Two of these covers close the underside of a cutting head, one in front of its barrel and one behind. Make one part that serves both places. Ten a year.

Datum is the barrel's axis. The barrel is a 76.2 mm tube that runs down through the underside, and a swinging gate sits below its mouth and stays there during service. The head's two side plates are 10 mm thick, 100 mm apart inside. Their flat lower edges run 239 mm each way from the axis, with M4 threads at 55 mm to each side, 16 and 215 mm along.

A blade and its screws move 40 mm above those edges, so ISO 13857 applies. What moves stays between 45 mm behind the axis and a fixed wall across the head, 192 to 204 mm in front of it, which ends 7 mm above the edges. Wash water must get out. With the front cover off, a fitter changes the 74.5 mm wide blade from below. Without taking it off, he must reach a throttle screw 41 mm left and 222.5 mm in front of the axis.

A whole cover would have to come off over the barrel's end, where the gate is in the way. Splitting it at the barrel's axis lets the front half drop off alone, and opens the full 100 mm between the side plates for the blade.

Each half is a flat 120 × 238.75 mm plate, which leaves 0.5 mm between the two. It is cut by laser from 4 mm 5052 and hard anodised against hot wash water. There are no folds, so the same piece turned round fits the rear.

The half-round cut-out is 78 mm across, 0.9 mm clear of the tube. Four 4.5 mm holes take the M4 screws. A drain slot, 70 × 8 mm, sits 120 mm from the axis. ISO 13857 asks 20 mm behind an 8 mm slot, and there are 40 mm. An 11 mm hole lets a screwdriver reach the throttle. ISO 13857 asks 80 mm behind a round hole of that size, so it is safe only because it opens in front of the wall, where nothing moves. The 7 mm gap under the wall asks 20 mm, and there are at least 40 − 7 = 33 mm. In the rear half the hole is over 170 mm from the blade and does nothing, which is the price of having one part.

The part in FreeCAD (millimetres):

```python
"""Bottom plate. One half. The front one is the service cover of the blade."""

import FreeCAD as App
import Part
from FreeCAD import Vector

CLEAR = {3: 3.4, 4: 4.5, 5: 5.5, 6: 6.6}
INNER = 50
PLATE_T = 10
PLATE_L = 628
PLATE_CORNER = 75
OUTER = INNER + PLATE_T
COVER_T, COVER_BORE = 4, 78
HALF_SCREWS, HALF_GAP = (-215, -16), 0.5  # the bottom plate is in two halves
EDGE_X = INNER + PLATE_T / 2
DRAIN_Y, DRAIN = -120, (70, 8)  # for wash water
TOOL_HOLE = 11  # way in for keys and screwdrivers, with nothing that moves behind it
VALVE_AT, VALVE = (-INNER, -246, 2), (18, 27, 82)
ELBOW_OUT = 10
Z = Vector(0, 0, 1)


def pegs(points, way, d, length):
    """Round bosses that start at the points and run along way."""
    return [Part.makeCylinder(d / 2, length, Vector(*p), way) for p in points]


def holes(shape, points, way, d, depth):
    return shape.cut(pegs(points, way, d, depth))


def slot(y, length, width, height):
    r = width / 2
    x = length / 2 - r
    outline = Part.Wire([
        Part.LineSegment(Vector(-x, y - r, 0), Vector(x, y - r, 0)).toShape(),
        Part.Arc(Vector(x, y - r, 0), Vector(x + r, y, 0), Vector(x, y + r, 0)).toShape(),
        Part.LineSegment(Vector(x, y + r, 0), Vector(-x, y + r, 0)).toShape(),
        Part.Arc(Vector(-x, y + r, 0), Vector(-x - r, y, 0), Vector(-x, y - r, 0)).toShape(),
    ])
    return Part.Face(outline).extrude(Vector(0, 0, height))


THROTTLES_AT = (VALVE_AT[0] + VALVE[0] / 2, VALVE_AT[1] + VALVE[1] / 2 + ELBOW_OUT, 0)

width = PLATE_L / 2 - PLATE_CORNER - HALF_GAP / 2
p = Part.makeBox(2 * OUTER, width, COVER_T, Vector(-OUTER, -HALF_GAP / 2 - width, 0))
p = p.makeFillet(2, [e for e in p.Edges if e.BoundBox.ZLength > COVER_T / 2])
p = p.cut(Part.makeCylinder(COVER_BORE / 2, COVER_T))
p = p.cut(slot(DRAIN_Y, *DRAIN, COVER_T))
p = holes(p, [THROTTLES_AT], Z, TOOL_HOLE, COVER_T)
p = holes(p, [(s * EDGE_X, y, 0) for s in (-1, 1) for y in HALF_SCREWS], Z, CLEAR[4], COVER_T)

result = p
Part.show(result)
```
